Long loads are tied down at the four corners of a carrier's deck. At each corner a 60 mm square upright socket, 52 inside, ends a pull-out arm. Your part is welded under that socket and takes the strap's hook, which needs a 40 mm opening.

From the socket's centre, u points outward along the arm and v toward the deck's middle. The pull is 6 kN along u. Stay within u 120, so that the carrier gets no longer, and don't pass v -30, the deck's side. The opening must be clear of the socket. Rain runs down through the socket and has to get out. The part is knocked about and never maintained. 400 a year.

A flat plate does this without a bend or a second weld. I take 12 mm S355, laser-cut. A bent round bar would also hold the hook, but wouldn't close the socket or give it a floor.

The eye is centred at u 65, v 15, with a 46 mm hole. The hole starts at u 42, so a hook passes the socket by 12 mm. A 38 mm outside radius leaves 15 mm of steel round it and ends at u 103. The 6 kN pull gives 6000 / (2 × 15 × 12) = 17 MPa beside the hole; the thickness is there for knocks and slanting pulls.

Under the socket the plate is 56 mm wide, 2 mm in from its faces, which leaves a step for the weld. A 12 mm hole in the middle drains the rain.

The model, in CadQuery:

```python
"""Lashing eye. Its origin is under the middle of the arm's socket; +y is toward the deck's middle."""

import cadquery as cq

TUBE = 60
EYE_AT, EYE_R, EYE_HOLE, EYE_T = (65, 15), 38, 46, 12

(u, v), half = EYE_AT, TUBE / 2 - 2

arm = (
    cq.Workplane("XY")
    .polyline([
        (-half, -half),
        (half + 8, -half),
        (u, v - EYE_R),
        (u, v + EYE_R),
        (half + 12, v + EYE_R - 10),
        (half, half),
        (-half, half),
    ])
    .close()
    .extrude(EYE_T)
    .edges("|Z and <X")
    .fillet(6)
)

eye = (
    arm.union(cq.Workplane("XY").center(u, v).circle(EYE_R).extrude(EYE_T))
    .faces(">Z").workplane(origin=(u, v, 0))
    .hole(EYE_HOLE)
    .faces(">Z").workplane(origin=(0, 0, 0))
    .hole(12)  # drains the socket
)

result = eye
```
